In a driverless stacker truck, this piece joins the two chassis rails to the two upright cheeks that carry mast and load wheels; each cheek brings about 2 kN m of bending, which pulls at the top and pushes at the bottom. Measured from the truck's centreline and the floor, the rails are 100 mm square tubes with 8 mm walls and 12 mm corners, centred 395 mm to each side and 60 to 160 mm high, and they end on its rear face; the cheeks, 25 mm thick with inner faces at 342 mm, meet its front face over the same height, and a floor plate lies under it at 60 mm. A 14 mm hose on the centreline and cables with M12 plugs, grouped 130 mm to each side, must pass through at a height of about 117 mm without chafing; 100 are needed a year.

The bending sets the plate: 2 kN m on a joint 100 mm high, where pull and push centre two thirds of that height apart, is a pull of 30 kN in the upper half of each cheek, the floor plate's help not counted. The cheek, at 342 to 367 mm, stands in front of the rail's inner wall, at 345 to 353 mm, so the pull goes almost straight through.

I take 15.9 mm S355 plate, which welds well to both, and laser-cut it flat. It is 890 by 100 mm, as wide as the rails' outer faces, with 12 mm corners that follow the tubes. These flush edges leave no ledge for a fillet along the tubes' top and outer walls, so I ask the rails' designer to bevel each tube's front end on those two walls and round their corners, 6 mm deep at 45 degrees, to be filled with weld. That leaves 2 mm of the 8 mm wall to seat on this plate's flat rear face. The inner wall has room for a fillet. As the cheek pulls at the tube's inner edge, I count only the top seam from 345 to 383 mm, where the pull arrives if it spreads at 45 degrees through the plate: 30 kN over 38 by 6 mm is 132 MPa, against mild steel's yield of 235, the inner wall's fillet not counted.

Three slots of 90 by 36 mm let the hose and the plugs through, with room for a rubber edge. The outermost slot ends 175 mm from the centreline, 167 mm short of the cheeks, so the openings stay out of the main load path. Above them 25 mm of plate remain, and 40 mm between them. Nothing needs machining.

The part in build123d (millimetres):

```python
"""Cross plate, drawn lying down: X runs across the truck from its centreline, Y up from the floor, Z forward from the plate's rear face."""

from build123d import *

G16 = 15.88
DECK_Z = 160
FLOOR_Z = 60
RAIL = 100
RAIL_R = 12
RAIL_Y = 395
RAIL_OUT = RAIL_Y + RAIL / 2
MAST_PORT_Y, MAST_PORT_Z, MAST_PORT = (-130, 0, 130), 117, (90, 36)  # cables and, in the middle, the hose pass to the mast


def span(u0, u1, v0, v1, r=0, mode=Mode.ADD):
    with Locations(((u0 + u1) / 2, (v0 + v1) / 2)):
        RectangleRounded(u1 - u0, v1 - v0, r, mode=mode) if r else Rectangle(u1 - u0, v1 - v0, mode=mode)


with BuildPart() as part:
    with BuildSketch():
        span(-RAIL_OUT, RAIL_OUT, FLOOR_Z, DECK_Z, RAIL_R)
        with Locations(*[(y, MAST_PORT_Z) for y in MAST_PORT_Y]):
            SlotOverall(*MAST_PORT, mode=Mode.SUBTRACT)
    extrude(amount=G16)

result = part.part
```
